- Left half of the cover over a toy robot's upper back. It hides the circuit board and its plugs.
- Datum: x outward from the robot's middle plane, y backward, z up from the floor; places are (y, z) in mm.
- The right half meets it at x = 0. A 2 mm tapping screw comes through that half at (23, 109) and reaches x = 5.4; round it is a bore 3.5 wide and 1.2 deep.
- The chest ends on the line (14.4, 100.8) to (27.2, 66.6), the side cover on (19.5, 66.1) to (44.6, 83.3). The head, above the chest, reaches back to y = 16.6 at z = 109 to 112.
- A lug with its face at x = 19.5 takes a 2 × 6 screw from the side at (25.5, 96.5).
- The battery door's wide part ends on (38.3, 91.6) to (46.4, 99.5). Its leaf, 13.6 to each side, runs on to (44.4, 107.7), and a hook slides 1.6 under the hood.
- Leads loop up to z = 100 at y 19 to 25, out to x = 12.3.
- Indoor play, knocks; 200,000 a year.

The edges are all set by neighbours, so the work lies in a shell that closes on them and leaves its mould. I mould it in ABS with 1.2 mm walls, drawn along x: the seam is the open side, and the section shrinks toward the outside.

The front wall is open out to x = 11.7, which leaves the leads a way in from the chest. A rib 1.6 mm thick closes the gap behind the head. A hump on top gives the seam screw its height. There a 4.2 mm boss with a 1.6 mm pilot runs to the seam, and a 3.4 mm spigot stands 1 mm past it into the other half's 3.5 mm bore, so the halves line up before the screw bites. The boss stands on the hump's end wall, and a well cores its root from outside, against sinking. A well of 4.3 mm, as for a screw's head, needs a boss 6.3 mm wide, and a web of that width leaves 2.4 mm of solid plastic up to the hump's top, twice the wall, which sinks. This half's well takes no screw head, so it is 2.2 mm wide, with 1.1 mm of plastic round it, and ends 1.2 mm short of the pilot. A web 0.7 mm thick, under 60% of the wall, ties the boss to the hump's top.

At the lug, a 6.5 mm ring stands on the wall round a 4.3 mm well, so the side screw's head lies sunk without thinning the wall under it.

The model, in CadQuery:

```python
"""Left hood."""

import math
import cadquery as cq

WALL = 1.2
DRAFT = math.tan(math.radians(1))
RIB_DRAFT = math.tan(math.radians(0.6))
PILOT_D = 1.6  # for a 2 mm tapping screw
CLEAR_D = 2.3
WELL_D = 4.3  # takes the screw's head
BOSS_D = 4.2


def polar(r, angle, about=(0, 0)):
    return about[0] + r * math.cos(math.radians(angle)), about[1] + r * math.sin(math.radians(angle))


def bearing(a, b):
    return math.degrees(math.atan2(b[1] - a[1], b[0] - a[0]))


BACK_LEAN = 20
BACK_FOOT = (62.3, 58.5)
BACK = cq.Plane(origin=(0, *BACK_FOOT), xDir=(-1, 0, 0), normal=(0, *polar(1, BACK_LEAN)))
DOOR_L = 44
DOOR_DEEP = 11
DOOR_PANEL = (13.6, 52.4)
HOOD_LUG = (48.3, -21.6)


def on_back(up, out):
    p = BACK.toWorldCoords((0, up, out))
    return p.y, p.z


FLANK_X = 20.7
BELT = [(19.5, 66.1), (44.6, 83.3)]  # the seam between hood and side cover
HOOD = [(0, [(28, 64), (13.6, 102.6, 1.5), (43.7, 112.2, 2.5), (59.5, 68)]), (15, [(28.2, 64.3), (13.9, 102.2, 1.5), (43.7, 111.2, 2.5), (59.2, 68.3)]),
        (18.6, [(28.3, 64.4), (14.3, 101.4, 1.5), (40.9, 109.8, 2.5), (55.9, 68.4)]), (FLANK_X, [(29.2, 64.5), (15.8, 99.8, 1.5), (39.3, 107.4, 2.5), (53.4, 68.5)])]
HUMP = [(19, 99), (16.8, 113.4, 1.5), (33, 114.4, 2), (40, 108.5), (38, 103)]
HUMP_X = 14.2
HUMP_SCREW = (23, 109)
HUMP_CORE_D = 2.2  # the well in the boss's root, which takes no screw head
HUMP_WEB = 0.7  # thin, so that the hump's top doesn't sink over it


def cornered(corners):
    return [(c[0], c[1], c[2] if len(c) > 2 else 0) for c in corners]


def inward(corners):
    """The normal of each side, pointing into the outline."""
    sides = list(zip(corners, corners[1:] + corners[:1]))
    turn = math.copysign(1, sum(a[0] * b[1] - b[0] * a[1] for a, b in sides))
    return [cq.Vector(a[1] - b[1], b[0] - a[0]).normalized() * turn for a, b in sides]


def inset(corners, by):
    """The outline moved inward, by one size or by one for each side."""
    corners = cornered(corners)
    by = by if isinstance(by, list) else [by] * len(corners)
    normals, moved = inward(corners), []
    for k, (u, v, r) in enumerate(corners):
        m, n = normals[k - 1], normals[k]
        cross = m.x * n.y - m.y * n.x
        following = corners[(k + 1) % len(corners)]
        convex = math.copysign(1, m.dot(cq.Vector(following[0] - u, following[1] - v)))
        radius = r and max(r - convex * min(by[k - 1], by[k]), 0.3)
        moved.append((u + (by[k - 1] * n.y - by[k] * m.y) / cross, v + (by[k] * m.x - by[k - 1] * n.x) / cross, radius))
    return moved


def outline(height, corners):
    """A closed wire through the corners, rounded where they have a radius."""
    corners, ends = cornered(corners), []
    for k, (u, v, r) in enumerate(corners):
        p = cq.Vector(u, v)
        a, b = ((cq.Vector(*c[:2]) - p).normalized() for c in (corners[k - 1], corners[(k + 1) % len(corners)]))
        half = math.acos(a.dot(b)) / 2
        reach = r / math.tan(half)
        ends.append((p + a * reach, p + (a + b).normalized() * (r / math.sin(half) - r), p + b * reach) if r else (p, None, p))
    start = ends[0][0]
    path = cq.Workplane("YZ", origin=(height, 0, 0)).moveTo(start.x, start.y)
    for (_, middle, last), (following, _, _) in zip(ends, ends[1:] + ends[:1]):
        if middle is not None:
            path = path.threePointArc((middle.x, middle.y), (last.x, last.y))
        path = path.lineTo(following.x, following.y)
    return path.wire().val()


def lofted(rows, wall=0):
    """A solid through rows of (x, outline). With a wall: the room inside it, which runs on past its open first end."""
    if wall:
        middles = [[(cq.Vector(*a[:2]) + cq.Vector(*b[:2])) * 0.5 for a, b in zip(c, c[1:] + c[:1])] for _, c in rows]
        slopes = [[(q - p).dot(n) / (rows[k + 1][0] - rows[k][0]) for p, q, n in zip(middles[k], middles[k + 1], inward(rows[k][1]))] for k in range(len(rows) - 1)]
        room = []
        for k, (height, corners) in enumerate(rows):
            near = slopes[max(k - 1, 0):k + 1]
            step = -1 if k == 0 else -wall if k == len(rows) - 1 else 0
            room.append((height + step, inset(corners, [max(s * step + wall * math.hypot(1, s) for s in side) for side in zip(*near)])))
        rows = room
    return cq.Solid.makeLoft([outline(height, corners) for height, corners in rows], True)


def mound(corners, foot, top, bevel, wall=0):
    """A drafted body that stands on its outline, with a bevel (high, wide) round its top. With a wall: the room inside it."""
    high, wide = bevel
    base = inset(corners, wall) if wall else corners
    start = foot - 1 if wall else foot

    def lean(x):
        return DRAFT * (x - foot)

    ease = math.tan(math.atan2(max(wide), high) / 2)
    shoulder = top - high - wall * ease
    growth = (top - wall - shoulder) / high
    return lofted([(start, inset(base, lean(start))), (shoulder, inset(base, lean(shoulder))),
                   (top - wall, inset(base, [lean(top - wall) + w * growth for w in wide]))])


def rib(corners, root, tip):
    """An extrusion that narrows from its root to its tip."""
    return lofted([(root, inset(corners, 0)), (tip, inset(corners, RIB_DRAFT * abs(tip - root)))])


def opening(corners, start, end):
    """A cut with draft, which has its outline at end and grows toward start."""
    return lofted([(start, inset(corners, -RIB_DRAFT * abs(end - start))), (end, inset(corners, 0))])


def box(u0, u1, v0, v1):
    return [(u0, v0), (u1, v0), (u1, v1), (u0, v1)]


def boss(at, d, root, tip):
    """A round post, or the pin that cores a hole: d at its tip, with draft."""
    length = abs(tip - root)
    return cq.Solid.makeCone(d / 2 + RIB_DRAFT * length, d / 2, length, cq.Vector(root, *at), cq.Vector(math.copysign(1, tip - root), 0, 0))


def rod(at, d, start, end):
    return cq.Solid.makeCylinder(d / 2, abs(end - start), cq.Vector(start, *at), cq.Vector(math.copysign(1, end - start), 0, 0))


def pilot(at, mouth, floor, d=PILOT_D):
    """A cored hole with draft and a lead-in at its mouth, for a tapping screw."""
    way = math.copysign(1, floor - mouth)
    start = mouth - 0.05 * way
    lead_in = cq.Solid.makeCone(d / 2 + 0.4, d / 2 - 0.05, 0.45, cq.Vector(start, *at), cq.Vector(way, 0, 0))
    return cq.Workplane(obj=boss(at, d, start, floor)).union(lead_in)


def door_notch(start, end):
    return opening([on_back(-2, -DOOR_DEEP - 0.2), on_back(DOOR_L - 4.5, -DOOR_DEEP - 0.2), on_back(DOOR_L + 0.15, -1), on_back(DOOR_L + 0.15, 6), on_back(-2, 6)], start, end)


def hood_body(wall=0):
    return cq.Workplane(obj=lofted(HOOD, wall)).union(mound(HUMP, 0, HUMP_X, (2, [0.5, 1.6, 1.6, 0.1, 0.1]), wall))


def hood_cuts():
    """Where the chest and head, the side cover and the door open the hood."""
    a, b = BELT
    along = bearing(a, b)
    under = [polar(-9, along, a), polar(25, along, b), (70, 55), (12, 55)]
    panel = [on_back(30, -2.2), on_back(DOOR_PANEL[1] + 0.2, -2.2), on_back(DOOR_PANEL[1] + 0.2, 5), on_back(30, 5)]
    front = [(8, 105), (17.8, 105), (17.8, 99.2), (19.1, 99.2), (31, 66), (8, 66)]
    return [opening(under, -2, FLANK_X + 1), door_notch(-2, FLANK_X + 1), rib(panel, -2, DOOR_PANEL[0] + 0.15), rib(front, -2, 11.7)]


def hood_half():
    lug = on_back(*HOOD_LUG)
    hood = hood_body().union(rod(lug, WELL_D + 2.2, FLANK_X - 0.5, FLANK_X + 1.7)).cut(hood_body(WALL))
    for cut in hood_cuts():
        hood = hood.cut(cut)
    hood = hood.union(hood_body(WALL / 2).intersect(rib(box(17.5, 19.1, 99, 107), FLANK_X, 0)))  # behind the head
    return hood.cut(boss(lug, WELL_D, FLANK_X + 2, FLANK_X)).cut(rod(lug, CLEAR_D, 15, FLANK_X + 1))


y, z = HUMP_SCREW
web = rib(box(y - HUMP_WEB / 2, y + HUMP_WEB / 2, z, z + 6), HUMP_X, HUMP_X - 6.5)
result = (
    hood_half()
    .union(hood_body(WALL / 2).intersect(web))  # ties the boss to the hump's top
    .union(boss(HUMP_SCREW, BOSS_D, HUMP_X - 0.5, 0))
    .union(rod(HUMP_SCREW, 3.4, 0.5, -1))
    .cut(boss(HUMP_SCREW, HUMP_CORE_D, HUMP_X + 1, HUMP_X - 6))
    .cut(pilot(HUMP_SCREW, -1, 7))
)
```
